The body of a small two-wheeled classroom robot carries everything else. Datum: its centre, x forward, z up from its lower edge.

- Two gearboxes bolt inside at y ±75.5: shaft at x -20.5, z 11.5; M3 screws at x 0, z 11.5 ±8.75; a 4 mm stud, 2 long, at x -9.3; a hook 0.9 proud at x 11 to 13.5. The axles must be level.
- A 7.8 mm hub nose turns in each side wall; the wheels start at y ±83.
- Each end takes a caster bracket's two dovetails: y ±13, 10.5 wide, 14 high, reaching x ±77.7.
- M3 screws on top at (51.2, -20), (54, 10), (10, -20), (-10, 33.5), (-65, -20).
- M4 add-ons at 10 and 20 mm pitch; flat faces all round, no far corners.
- Load 0.5 kg on top, indoors. 5,000 a year.
- Mould slides move along x and y only.

An octagon 159 mm across gives flat faces without a square's far corners. I mould it in ABS with 4 mm walls: a deck at 40 mm height and eight flaps, each 57 mm wide.

The core needs 0.6 degrees of draft inside the flaps, which would tilt the axles. Two upright lands, 24 mm high, carry each gearbox instead. The shaft hole is 9.4 mm, leaving about 0.75 mm round the nose, and a groove 2 mm deep clears the hook.

Slides form the openings in the four flaps that face x and y. No slide can leave a diagonal flap squarely, so its 14 openings are milled, 56 in all. The rings on those flaps slope on one side, so that the slides can leave them on the slant.

The deck's holes are 4.3 mm for M4. The M3 screws fall in its 4.3 mm slots and in one ringed hole. The dovetail grooves are open below and closed at the top, so load from the floor presses the brackets home.

The model, in CadQuery:

```python
"""Frame."""

import math
import cadquery as cq

DRAFT = 1
FINE_DRAFT = 0.6
FINE_SLOPE = math.tan(math.radians(FINE_DRAFT))
WALL = 4
FRAME_H = 40
DECK_UNDER = FRAME_H - WALL
FLAP_OUT = 79.5
FLAP_IN = FLAP_OUT - WALL
FLAP_W = 57
FLAP_CORNER = 5
BEND_IN = 1.5
DECK_APOTHEM, DECK_CORNER = FLAP_IN - BEND_IN, 4
GRID = 10
GRID_HOLE = 4.3  # clears M4
RING_APOTHEM = 65
RING_AF = 8
RING_H, RING_FLANK = 1, 15
SLOT_W = 4.3
CROSS_SLOT = (16, 55)  # from, to
LONG_SLOT = (17, 53)
SHORT_SLOT_L = 24
FRONT_SLOTS_X = (44, 54)
REAR_SLOTS_X, REAR_SLOTS_PITCH = -36, 31
HOLE_ROW_X, HOLE_ROW_N = -25, 9
OCTAGONS = [(0, 0, 20), (28, 0, 18), (25, 45, 15), (25, -45, 15)]  # x, y, across flats
SERVO_X, SERVO_L, SERVO_W, SERVO_SCREWS, SERVO_HOLE = -58, 23.5, 12.5, 28.5, 2  # 9 g micro servo
DIMPLES, DIMPLE_D, DIMPLE_DEEP = [(8, 61), (-20.5, -51.5)], 3, 0.3
AXLE_X, AXLE_UP = -20.5, 11.5
AXLE_HOLE = 9.4  # clears the nose of the wheel's hub wherever the gearmotor sits in its play
FLAP_BORE = 12
FLAP_HOLE = 3
FLAP_HOLES = [(7.8, 5.3), (8.7, 12), (15.8, 18.5)]  # along, up; mirrored
FLAP_PEG_HOLE = 4.2  # takes the stud of the TT gearmotor
FLAP_SLOT_UP, FLAP_SLOT_L = 31.5, 18.5
FLAP_RINGS_AT, FLAP_RING_AF, FLAP_RING_HOLE = 23.5, 7, 3.6
RING_RAMP = 0.9  # the slides leave the corner flaps on the slant, so their rings slope on the side toward the flap's middle
END_SLOT_W, END_SLOT_H = 10, 18
EDGE_HOLES_R, EDGE_HOLES_AT, EDGE_HOLE_D, EDGE_HOLE_DEEP = 77.6, 16, 1.8, 5
HOOK_GROOVE_W, HOOK_GROOVE_DEEP, HOOK_GROOVE_H = 3, 2, 18
SEATS, SEAT_H = [(0, 8), (-14, 3)], 24  # along, wide: two upright lands on a motor flap's drafted inside, which keep the axle level
FLANGE_IN = 62.5
DOVETAIL_PITCH, DOVETAIL_W, DOVETAIL_H, DOVETAIL_BACK, DOVETAIL_ANGLE, CEMENT_GAP = 26, 10.5, 14, 77.7, 25, 0.05
BOLT_PITCH = 17.5
BOLT_HOLE = 3.2
STUD_X = 11.2
HOOK_X = 31.6
HOOK_L = 2.4


def polar(radius, angle, along=0.0):
    """The point at radius on the ray at angle, moved to the left of the ray by along."""
    c, s = math.cos(math.radians(angle)), math.sin(math.radians(angle))
    return radius * c - along * s, radius * s + along * c


def steps(pitch, count):
    return [pitch * (k - (count - 1) / 2) for k in range(count)]


def placed(tool, plane, places):
    """Copies of tool, which is made at the origin, at the places on plane."""
    return cq.Workplane(plane).pushPoints(places).eachpoint(lambda at: tool.val().moved(at), True)


def turned(part, angle):
    return part.rotate((0, 0, 0), (0, 0, 1), angle)


def octagon(across, height, draft=0):
    """An octagonal prism from z = 0, with flats toward x and y."""
    return cq.Workplane("XY").polygon(8, across, circumscribed=True).extrude(height, taper=draft)


def slot(length, width, deep, draft, angle=0):
    """A drafted slot from z = 0 down."""
    less = 2 * deep * math.tan(math.radians(draft))
    return (
        cq.Workplane("XY")
        .slot2D(length, width, angle)
        .workplane(offset=-deep)
        .slot2D(length - less, width - less, angle)
        .loft(ruled=True)
    )


FLAP_FOOT = FLAP_IN + DECK_UNDER * FINE_SLOPE
BEND_OUT = WALL + BEND_IN


def flap_blank(flange=False):
    """One flap on the +x side, with its bend to the deck. Where it takes a flange, which is the separate caster bracket, its lower edge is rounded on the outside, and else its lower corners are round."""
    flap = (
        cq.Workplane("XZ")
        .polyline([(DECK_APOTHEM - 1, FRAME_H), (DECK_APOTHEM - 1, DECK_UNDER), (FLAP_IN, DECK_UNDER), (FLAP_FOOT, 0), (FLAP_OUT, 0), (FLAP_OUT, FRAME_H)])
        .close()
        .extrude(FLAP_W, both=True)
        .edges(cq.selectors.NearestToPointSelector((FLAP_OUT, 0, FRAME_H)))
        .fillet(BEND_OUT)
        .edges(cq.selectors.NearestToPointSelector((FLAP_IN, 0, DECK_UNDER)))
        .fillet(BEND_IN)
    )
    wide = FLAP_W / 2 + (FLAP_OUT - FLANGE_IN) * FINE_SLOPE
    outline = (
        cq.Workplane("XY")
        .polyline([(FLANGE_IN, -wide), (FLAP_OUT + 1, -FLAP_W / 2), (FLAP_OUT + 1, FLAP_W / 2), (FLANGE_IN, wide)])
        .close()
        .extrude(FRAME_H + 1)
    )
    if flange:
        return flap.intersect(outline).cut(under_bend())
    return flap.intersect(outline.edges("<Z").edges("<Y or >Y").fillet(FLAP_CORNER))


def under_bend():
    """What lies outside the bend from a caster flap to its flange."""
    x, diagonal = FLAP_OUT - BEND_OUT, BEND_OUT * math.sqrt(0.5)
    return (
        cq.Workplane("XZ")
        .moveTo(x, 0)
        .threePointArc((x + diagonal, BEND_OUT - diagonal), (FLAP_OUT, BEND_OUT))
        .lineTo(x + 2 * BEND_OUT, BEND_OUT)
        .lineTo(x + 2 * BEND_OUT, -BEND_OUT)
        .lineTo(x, -BEND_OUT)
        .close()
        .extrude(FLAP_W, both=True)
    )


def dovetail_grooves():
    """The grooves for a caster flange's two tapered tongues."""
    front, back, wide = FLAP_IN - 1, DOVETAIL_BACK + CEMENT_GAP, DOVETAIL_W / 2 + 1.5 * CEMENT_GAP
    neck = wide - (back - front) * math.tan(math.radians(DOVETAIL_ANGLE))
    groove = (
        cq.Workplane("XY")
        .polyline([(front, -neck), (back, -wide), (back, wide), (front, neck)])
        .close()
        .extrude(DOVETAIL_H, taper=FINE_DRAFT)
    )
    return placed(groove, "XY", [(0, y) for y in steps(DOVETAIL_PITCH, 2)])


FLAP_FACE = cq.Plane.named("YZ", (FLAP_OUT, 0, 0))
FLAP_RINGS = [(side * FLAP_RINGS_AT, GRID * k) for side in (1, -1) for k in (1, 2, 3)]
FLAP_SMALL_HOLES = [(side * t, z) for side in (1, -1) for t, z in FLAP_HOLES]
THROUGH_FLAP = WALL + 0.5


def flap_holes(places, diameter, draft=DRAFT):
    """The diameter holds at the flap's inner face."""
    return (
        cq.Workplane(FLAP_FACE)
        .workplane(offset=RING_H)
        .pushPoints(places)
        .circle(diameter / 2 + (WALL + RING_H) * math.tan(math.radians(draft)))
        .extrude(-THROUGH_FLAP - RING_H, taper=draft)
    )


def edge_holes():
    return (
        cq.Workplane("XY")
        .pushPoints([(EDGE_HOLES_R, side * EDGE_HOLES_AT) for side in (1, -1)])
        .circle(EDGE_HOLE_D / 2)
        .extrude(EDGE_HOLE_DEEP, taper=DRAFT)
    )


def hook_groove(forward):
    """The groove in a motor flap's inner face that takes the gearbox's strap hook."""
    return (
        cq.Workplane("XY")
        .moveTo(FLAP_IN, forward * (AXLE_X + HOOK_X + HOOK_L / 2))
        .rect(2 * HOOK_GROOVE_DEEP, HOOK_GROOVE_W)
        .extrude(HOOK_GROOVE_H, taper=FINE_DRAFT)
    )


def motor_seat(along, wide):
    """A land that a gearmotor is bolted to; above it it takes the flap's draft."""
    return (
        cq.Workplane("XZ", origin=(0, along, 0))
        .polyline([(FLAP_IN, 0), (FLAP_IN + 1, 0), (FLAP_IN + 1, DECK_UNDER), (FLAP_IN - (DECK_UNDER - SEAT_H) * FINE_SLOPE, DECK_UNDER), (FLAP_IN, SEAT_H)])
        .close()
        .extrude(wide / 2, both=True)
    )


def corner_ring(side):
    """On z = 0, with its ramp toward -x (side 1) or +x (side -1)."""
    corners = lambda across: [polar(across / 2, a, across / 2 * math.tan(math.pi / 8)) for a in range(0, 360, 45)]
    return (
        cq.Workplane("XY")
        .polyline([(x - side * RING_RAMP * (side * x < 0), y) for x, y in corners(FLAP_RING_AF)])
        .close()
        .workplane(offset=RING_H)
        .polyline(corners(FLAP_RING_AF - 2 * RING_H * math.tan(math.radians(RING_FLANK))))
        .close()
        .loft(ruled=True)
    )


def corner_flap():
    flap = flap_blank()
    for side in (1, -1):
        flap = flap.union(placed(corner_ring(side), FLAP_FACE, [at for at in FLAP_RINGS if at[0] * side > 0]))
    return flap.cut(edge_holes())


def corner_holes():
    """No slide of the shop's moulds moves square to a corner flap, so these are milled, without draft"""
    return (
        cq.Workplane(FLAP_FACE)
        .moveTo(0, AXLE_UP)
        .circle(FLAP_BORE / 2)
        .moveTo(0, FLAP_SLOT_UP)
        .slot2D(FLAP_SLOT_L, FLAP_HOLE)
        .extrude(-THROUGH_FLAP)
        .union(flap_holes(FLAP_RINGS, FLAP_RING_HOLE, draft=0))
        .union(flap_holes(FLAP_SMALL_HOLES, FLAP_HOLE, draft=0))
    )


def motor_flap(forward):
    """forward: 1 if the robot's front lies toward the flap's +y, else -1."""
    peg = (forward * (AXLE_X + STUD_X), AXLE_UP)
    small_holes = [at for at in FLAP_SMALL_HOLES if math.dist(at, peg) > FLAP_HOLE]
    flap = flap_blank()
    for along, wide in SEATS:
        flap = flap.union(motor_seat(forward * along, wide))
    bores = (
        cq.Workplane(FLAP_FACE)
        .moveTo(0, AXLE_UP)
        .circle(FLAP_BORE / 2)
        .moveTo(forward * AXLE_X, AXLE_UP)
        .circle(AXLE_HOLE / 2)
        .extrude(-THROUGH_FLAP, taper=DRAFT)
    )
    cable_slot = slot(FLAP_SLOT_L, FLAP_HOLE, THROUGH_FLAP, DRAFT)
    flap = flap.cut(bores).cut(placed(cable_slot, FLAP_FACE, [(0, FLAP_SLOT_UP)]))
    for places, diameter in ((small_holes, FLAP_HOLE), ([peg], FLAP_PEG_HOLE), ([(0, AXLE_UP + z) for z in steps(BOLT_PITCH, 2)], BOLT_HOLE)):
        flap = flap.cut(flap_holes(places, diameter))
    return flap.cut(edge_holes()).cut(hook_groove(forward))


def caster_flap():
    end_slot = slot(END_SLOT_H, END_SLOT_W, THROUGH_FLAP, DRAFT, angle=90)
    return (
        flap_blank(flange=True)
        .union(placed(octagon(FLAP_RING_AF, RING_H, RING_FLANK), FLAP_FACE, FLAP_RINGS))
        .cut(flap_holes(FLAP_RINGS, FLAP_RING_HOLE))
        .cut(placed(end_slot, FLAP_FACE, [(0, FRAME_H / 2)]))
        .cut(dovetail_grooves())
    )


MOTOR_FLAPS = [(90, -1), (-90, 1)]
CORNER_FLAPS = (45, 135, 225, 315)
DECK_FACE = cq.Plane.named("XY", (0, 0, FRAME_H))
DECK_RINGS = [(a, t) for a in range(0, 360, 45) for t in steps(2 * GRID, 3) if (a, t) != (180, 0)]


def frame_moulding():
    """The frame as it leaves the mould, with the corner flaps still blank."""
    frame = octagon(2 * DECK_APOTHEM, WALL).edges("|Z").fillet(DECK_CORNER).translate((0, 0, DECK_UNDER))
    corner, caster = corner_flap(), caster_flap()
    for turn in CORNER_FLAPS:
        frame = frame.union(turned(corner, turn))
    for turn in (0, 180):
        frame = frame.union(turned(caster, turn))
    for turn, forward in MOTOR_FLAPS:
        frame = frame.union(turned(motor_flap(forward), turn))

    rings_at = [polar(RING_APOTHEM, a, t) for a, t in DECK_RINGS]
    frame = frame.union(placed(octagon(RING_AF, RING_H, RING_FLANK), DECK_FACE, rings_at))

    cross_slot = slot(CROSS_SLOT[1] - CROSS_SLOT[0], SLOT_W, WALL, FINE_DRAFT, angle=90)
    long_slot = slot(LONG_SLOT[1] - LONG_SLOT[0], SLOT_W, WALL, FINE_DRAFT)
    short_slot = slot(SHORT_SLOT_L, SLOT_W, WALL, FINE_DRAFT, angle=90)
    frame = (
        frame
        .cut(placed(cross_slot, DECK_FACE, [(x, y) for x in steps(GRID, 3) for y in steps(sum(CROSS_SLOT), 2)]))
        .cut(placed(long_slot, DECK_FACE, [(sum(LONG_SLOT) / 2, GRID * k) for k in (-3, -2, 2, 3)]))
        .cut(placed(short_slot, DECK_FACE, [(x, 0) for x in FRONT_SLOTS_X] + [(REAR_SLOTS_X, y) for y in steps(REAR_SLOTS_PITCH, 3)]))
    )
    for x, y, across in OCTAGONS:
        frame = frame.cut(placed(octagon(across, -WALL, FINE_DRAFT), DECK_FACE, [(x, y)]))
    frame = frame.cut(cq.Workplane(DECK_FACE).moveTo(SERVO_X, 0).rect(SERVO_L, SERVO_W).extrude(-WALL, taper=FINE_DRAFT))

    holes = (
        cq.Workplane(DECK_FACE)
        .workplane(offset=RING_H)
        .pushPoints(rings_at + [(HOLE_ROW_X, y) for y in steps(GRID, HOLE_ROW_N)])
        .circle(GRID_HOLE / 2)
        .pushPoints([(SERVO_X + x, 0) for x in steps(SERVO_SCREWS, 2)])
        .circle(SERVO_HOLE / 2)
        .extrude(-WALL - RING_H, taper=FINE_DRAFT)
    )
    dimple = cq.Workplane(obj=cq.Solid.makeCone(DIMPLE_D / 2, DIMPLE_D / 4, DIMPLE_DEEP, dir=cq.Vector(0, 0, -1)))
    return frame.cut(holes).cut(placed(dimple, DECK_FACE, DIMPLES))


result = frame_moulding()
for turn in CORNER_FLAPS:
    result = result.cut(turned(corner_holes(), turn))
```
